- Job: the upright wall of a steam steriliser's pressure vessel.
- Datum: vessel axis, and the joint with the dished bottom at height 0.
- Bore 400 mm, to match the bottom and the mouth flange.
- The flange is turned to suit the shell's outside. It takes the top 30 mm, and its inner shoulder lies at height 600.
- Two threaded bosses, 23.8 mm in diameter, are set in radially, flush with the bore: one at 43° and height 55, one at −35° and height 548.
- Saturated steam at 134 °C. Relief at 2.6 bar gauge, cold test at 3.9 bar.
- Distilled water and condensate; no rust allowed.
- 600 a year.

Bore and height are given, so what I choose is the wall. At 2 mm the hoop stress is 0.26 × 201 / 2 = 26 MPa at relief and 39 MPa in the test. 304 yields at about 205 MPa cold. That leaves room for the stress to rise about threefold at the edge of a boss hole. 304 also stands steam and distilled water without a coating.

I cut the sheet flat with both holes in it, then roll it and weld the seam. Drilling a curved 2 mm wall afterwards would need a jig for each angle. The holes are 24.2 mm, so a 23.8 mm boss drops in with 0.2 mm all round for the weld.

Everything else stays a plain tube, 404 mm outside and 600 mm long, with square ends for the flange's shoulder and the butt weld below.

CAD program (build123d, mm):

```python
"""Shell."""

from build123d import *

BORE_R, SHELL_T, SHELL_H, SHELL_Z = 200, 2, 600, 270
SHELL_HOLE = 24.2
EXHAUST_BOSS, GAUGE_BOSS = (43, 325), (-35, 818)  # angle, and height above the ground; the shell's lower end is at SHELL_Z
UP = (Align.CENTER, Align.CENTER, Align.MIN)
CUT = Mode.SUBTRACT


def rod(d, z0, z1, mode=Mode.ADD):
    with Locations((0, 0, z0)):
        Cylinder(d / 2, z1 - z0, align=UP, mode=mode)


def sideways(x, y, z):
    """A piece's z points to the right."""
    return Pos(x, y, z) * Rot(0, 90, 0)


def radial(r, turn, z):
    """A piece's z points away from the vessel's axis."""
    return Rot(0, 0, turn) * sideways(r, 0, z)


with BuildPart() as shell:
    rod(2 * (BORE_R + SHELL_T), 0, SHELL_H)
    rod(2 * BORE_R, 0, SHELL_H, CUT)
    for turn, z in (EXHAUST_BOSS, GAUGE_BOSS):
        with Locations(radial(BORE_R, turn, z - SHELL_Z)):
            Cylinder(SHELL_HOLE / 2, 20, mode=CUT)

result = shell.part
```
